An operator console needs a removable rear panel, 12 a year. Electricians take it off to reach the switches.

Positions are from the case's middle, seen from the front. The case is an open steel box, 596 mm wide and 546 mm high inside. Its side walls have 7 mm screw holes at heights ±200 mm, 11 mm in from the rear edge. The panel should end flush with that edge.

An input and output module of 0.6 kg rides on the panel's inner face. Its two M5 screws are at x = 0, heights -64 and -160 mm, and are driven from inside. A 16 mm cable leaves through a rubber grommet for a 25 mm hole, at x = -165 mm, height 173 mm. The console hangs in chips and dust, and swivels by hand.

The panel is fixed from the sides, so it needs edges that the side screws can bite.

It is a 2 mm DC01 sheet, 595 x 545 mm, with the left and right edges bent 20 mm into the case. Each flange has two 3.8 mm holes, 11 mm from the outer face, in which 4.8 mm sheet screws cut their thread. Top and bottom stay flat: they carry no screws, and have 0.5 mm of gap each. The sides need the same: in a panel as wide as the case is inside, 596 mm, powder coat of some 0.07 mm a face, on both flanges and both case walls, would make it about 0.28 mm too wide to slide in. At 595 mm over the flanges there is 0.5 mm at each side, and 0.36 mm once both faces there are coated.

The module needs M5 threads, and 2 mm of sheet holds only two and a half turns. Two 6.4 mm holes therefore take pressed-in clinch nuts, so the module's screws go in from inside and nothing is loose behind. The cable hole is 25 mm, for the grommet.

Laser and brake make the whole panel in two bends, and it is powder-coated.

CAD program (CadQuery, mm):

```python
"""Console back."""

import cadquery as cq


def pair(half, middle=0):
    return (middle - half, middle + half)


PILOT = 3.8
CLINCH = 6.4
GROMMET = 25
SHEET = 2
CONSOLE = (600, 550, 140)
CONSOLE_X = 2260
CONSOLE_Z = 1327
BACK_SCREWS = pair(200)
ARCH_START = (2095, 1500)
PANEL_IO, PANEL_IO_AT = (400, 80, 20), (2260, 1215)


def shifted(spots, dx, dy):
    return [(x + dx, y + dy) for x, y in spots]


def ears(h):
    """The two fixing holes of a bought unit that is h high."""
    return [(0, y) for y in pair(h / 2 + 8)]


w, h = CONSOLE[0] - 2 * SHEET - 1, CONSOLE[1] - 2 * SHEET - 1  # 0.5 of gap all round, which leaves room for the coat

inside = (
    cq.Workplane("XY", origin=(0, 0, SHEET))
    .box(w - 2 * SHEET, h + 2, 20, centered=(True, True, False))
    .edges("|Y and <Z")
    .fillet(SHEET)
)

back = (
    cq.Workplane("XY")
    .box(w, h, 20, centered=(True, True, False))
    .edges("|Y and <Z")
    .fillet(2 * SHEET)
    .cut(inside)
)
back = (
    back.copyWorkplane(cq.Workplane("YZ"))
    .pushPoints([(z, 11) for z in BACK_SCREWS])
    .circle(PILOT / 2)
    .cutThruAll()
)
back = (
    back.copyWorkplane(cq.Workplane("XY"))
    .pushPoints(shifted([ARCH_START], -CONSOLE_X, -CONSOLE_Z))
    .circle(GROMMET / 2)
    .cutThruAll()
    .pushPoints(shifted(ears(PANEL_IO[1]), PANEL_IO_AT[0] - CONSOLE_X, PANEL_IO_AT[1] - CONSOLE_Z))
    .circle(CLINCH / 2)
    .cutThruAll()
)

result = back
```
